The shoulder drive of a robot arm needs a housing for its built-in motor, 300 a year. Take z from the arm casting's seat, positive toward the reducer. The casting has a 127 mm bore behind the seat, and sixteen M8 screws on a 170 mm circle, the first at 11.25°, clamp reducer and housing to it; an 8 mm dowel at 180° on that circle sets the angle. The reducer, 190 mm across, seats at z 12 with a 120 mm recess 4.5 mm deep, and two M8 screws at 90° and 270° on the same circle hold it during assembly. Inside go a glued stator, 115 x 70 mm, from z 0 backward; a 52 x 7 mm bearing from z 2; and a 52 x 5 mm oil seal ending at z 16. An end shield with a 115 mm spigot closes it at z -74, on six M3 screws on a 121 mm circle, the first at 30°. The joint's peak is 1,534 N m.

Motor, bearing and reducer must share one axis, so the stator bore, bearing seat and the body's outside are turned in one chucking, from the rear. The boss for the reducer lies on the flange's far side and needs a second: the housing sits on an expanding mandrel in its stator bore, running true within 0.02 mm. Hollow 6061 bar saves drilling out the middle, and aluminium leads the motor's heat to the casting.

A flange 12 mm thick and 190 mm across lies clamped between reducer and casting. The peak torque is 1,534 / 0.085 / 16 = 1.1 kN a screw, which the clamped faces hold by friction. The body behind it is 126.9 mm in the 127 mm bore, and a 119.9 mm boss enters the reducer.

Because these pilots centre the housing, the dowel must not do so as well. Its slot is 8.04 mm wide but 1 mm longer along the radius, so it sets only the angle.

The bearing seat is 0.012 mm tight. A 2 mm shoulder separates bearing and seal. Round the stator the wall is 6 mm, just enough for the shield's M3 threads, which are 9.5 mm deep. Two M8 threads in the flange hold the reducer on the bench.

CAD program (FreeCAD, mm):

```python
"""Motor housing L."""

import math

import FreeCAD as App
import Part
from FreeCAD import Vector

FIT = 0.1  # play of a pilot, taken off the spigot
PRESS = 0.012  # interference of a bearing ring; a rotor's front bearing is tight on both rings, and so of C3 clearance
HUB_PLAY = 0.04  # of a keyed hub on its shaft, and of a dowel across its slot
LEAD = 0.5  # lead-in chamfer
DOWEL_FLOAT = 1  # a slot for a dowel is this much longer than wide
PITCH = {3: 0.5, 4: 0.7, 5: 0.8, 6: 1, 8: 1.25, 10: 1.5, 12: 1.75, 16: 2}
TAP_DRILL = {3: 2.5, 4: 3.3, 5: 4.2, 6: 5, 8: 6.8, 10: 8.5, 12: 10.2, 16: 14}
CLEAR = {3: 3.4, 4: 4.5, 5: 5.5, 6: 6.6, 8: 9, 10: 11, 12: 13.5}
DRILL_POINT = 140

# The motor frame
housing_d = 127
stator_d = 115
bearing_d, bearing_w = 52, 7  # outside, width
spigot = 3  # of the end shield
shield_pcd = 121
shield_screws = 6

# The drive. Its z points to the output; z = 0 is the seat in the link that carries it.
flange_d = 190
flange_t = 12
boss_d, boss_h = 120, 4  # the reducer's pilot: diameter, height
stator_l = 70
case_count, case_thread, case_pcd = 16, 8, 170
dowel = 8

SEAL_W = 5
LIP = 2  # shoulders in the motor housing

top = flange_t + boss_h
wall_z = top - SEAL_W - LIP - bearing_w  # inner face of the front wall
stator_z = wall_z - LIP
end_z = stator_z - stator_l - spigot - 1  # rear end of the motor housing


def outline(points):
    """A face through points (radius, z); a third number chamfers that corner."""
    corners = [Vector(p[0], 0, p[1]) for p in points]
    path = []
    for i, p in enumerate(points):
        corner = corners[i]
        if len(p) > 2:
            for other in (corners[i - 1], corners[(i + 1) % len(corners)]):
                path.append(corner + (other - corner).normalize() * p[2])
        else:
            path.append(corner)
    return Part.Face(Part.makePolygon(path + path[:1]))


def turned(points):
    return outline(points).revolve(Vector(0, 0, 0), Vector(0, 0, 1), 360)


def circle_of(count, d, first=0):
    return on_circle([first + k * 360 / count for k in range(count)], d)


def on_circle(angles, d):
    return [(d / 2 * math.cos(math.radians(a)), d / 2 * math.sin(math.radians(a))) for a in angles]


def housing_section():
    bearing, boss, flange = (bearing_d - PRESS) / 2, (boss_d - FIT) / 2, (flange_d - FIT) / 2
    outer, stator = (housing_d - FIT) / 2, stator_d / 2
    return [
        (bearing, top, LEAD), (boss, top, LEAD), (boss, flange_t), (flange, flange_t, LEAD), (flange, 0, LEAD), (outer, 0), (outer, end_z, LEAD),
        (stator, end_z, LEAD), (stator, stator_z), (stator - 3, stator_z), (stator - 3, wall_z), (bearing, wall_z, LEAD),
        (bearing, top - SEAL_W - LIP), (bearing - 1.5, top - SEAL_W - LIP), (bearing - 1.5, top - SEAL_W), (bearing, top - SEAL_W),
    ]  # fmt: skip


def housing_holes():
    over = 0.5
    through = flange_t + 2 * over
    cuts = []

    # drive screws
    for x, y in circle_of(case_count, case_pcd, 180 / case_count):
        cuts.append(Part.makeCylinder(CLEAR[case_thread] / 2, through, Vector(x, y, -over)))

    # reducer screws
    for x, y in on_circle((90, 270), case_pcd):
        cuts.append(Part.makeCylinder(case_thread / 2, through, Vector(x, y, -over)))

    # shield screws, tapped from the rear end
    thread, depth = 3, 9.5
    r, drill_r = thread / 2, TAP_DRILL[thread] / 2
    drill_depth = depth + 2 * PITCH[thread]
    tip = drill_depth + drill_r / math.tan(math.radians(DRILL_POINT / 2))
    hole = turned([(0, -over), (r, -over), (r, depth), (drill_r, depth), (drill_r, drill_depth), (0, tip)])
    for x, y in circle_of(shield_screws, shield_pcd, 180 / shield_screws):
        cuts.append(hole.translated(Vector(x, y, end_z)))
    return cuts


def dowel_slot():
    """It lies along the radius: the pilots centre the motor housing, and the dowel only clocks it."""
    r = (dowel + HUB_PLAY) / 2
    x1, x2 = -case_pcd / 2 - DOWEL_FLOAT / 2, -case_pcd / 2 + DOWEL_FLOAT / 2
    slot = Part.Wire([
        Part.LineSegment(Vector(x1, -r, 0), Vector(x2, -r, 0)).toShape(),
        Part.Arc(Vector(x2, -r, 0), Vector(x2 + r, 0, 0), Vector(x2, r, 0)).toShape(),
        Part.LineSegment(Vector(x2, r, 0), Vector(x1, r, 0)).toShape(),
        Part.Arc(Vector(x1, r, 0), Vector(x1 - r, 0, 0), Vector(x1, -r, 0)).toShape(),
    ])
    return Part.Face(slot).extrude(Vector(0, 0, flange_t))


part = turned(housing_section())
part = part.cut(dowel_slot())
part = part.cut(housing_holes())

result = part
Part.show(result)
```
